Two of these plates, side by side, form the crank that tilts a trolling motor's leg; at 3,000 products a year that makes 6,000. Along one line from the pivot's centre, each plate holds a pressed-in bearing bush of 28 mm outside diameter at 0, an M4 countersunk screw of a tie bar at 24 mm, a 13.9 mm trunnion at 46 mm and a 10 mm pull-out pin at 71 mm. The trunnion pushes with up to 6.1 kN a plate and the pull-out pin resists with 2.5 kN. There is 4.3 mm of room for the thickness, and a housing passes 82 mm from the pivot. Salt spray reaches everything.

Flat, salty and loaded in its own plane: that points to 4 mm stainless 316 plate, cut by laser. The outline is symmetrical about the line of holes, so the same plate serves both sides.

It is widest at the bush, with nearly 7 mm of metal round the seat, and narrows to a rounded tip 80 mm from the pivot, which passes the housing with 2 mm to spare. The worst section is at the trunnion: 2.5 kN x 25 mm = 63 N·m on a net modulus of 830 mm³ is 76 MPa, and 4.7 kN along the plate adds 52 MPa. The sum is below the steel's yield.

A laser edge is too rough for a press fit or a bearing. The bush seat is therefore cut small and bored to 28 mm, and the trunnion's 14 mm hole is reamed. All the holes are finished in one holding on the mill, which keeps their spacing true between the two plates.

The part in CadQuery (millimetres):

```python
"""Crank plate."""

import cadquery as cq


def both_sides(half):
    """A symmetric outline from its upper half."""
    return [*half, *[(x, -y) for x, y in reversed(half)]]


CRANK_R = 46
RELEASE_R = 71
RELEASE_D = 10
PLATE_T = 4
TRUNNION_D = 14

CRANK_TIP = RELEASE_R + 9  # with the release pin out, it swings 2 clear of the gear box
CRANK_OUTLINE = both_sides([(-22, 22), (CRANK_R + 4, 18), (CRANK_TIP, 11)])
CRANK_BORE = 28
CRANK_TIE_AT = (24, 0)

plate = (
    cq.Workplane("XY")
    .polyline(CRANK_OUTLINE)
    .close()
    .extrude(PLATE_T)
    .edges("|Z and (not <X) and (not >X)")
    .fillet(30)
    .edges("|Z and <X")
    .fillet(20)
    .edges("|Z and >X")
    .fillet(9)
)

plate = (
    plate.faces(">Z")
    .workplane(origin=(0, 0, 0))
    .pushPoints([(0, 0)])
    .hole(CRANK_BORE)
    .pushPoints([(CRANK_R, 0)])
    .hole(TRUNNION_D)
    .pushPoints([(RELEASE_R, 0)])
    .hole(RELEASE_D + 0.1)
    .pushPoints([CRANK_TIE_AT])
    .cskHole(4.5, 9, 90)
)

result = plate
```
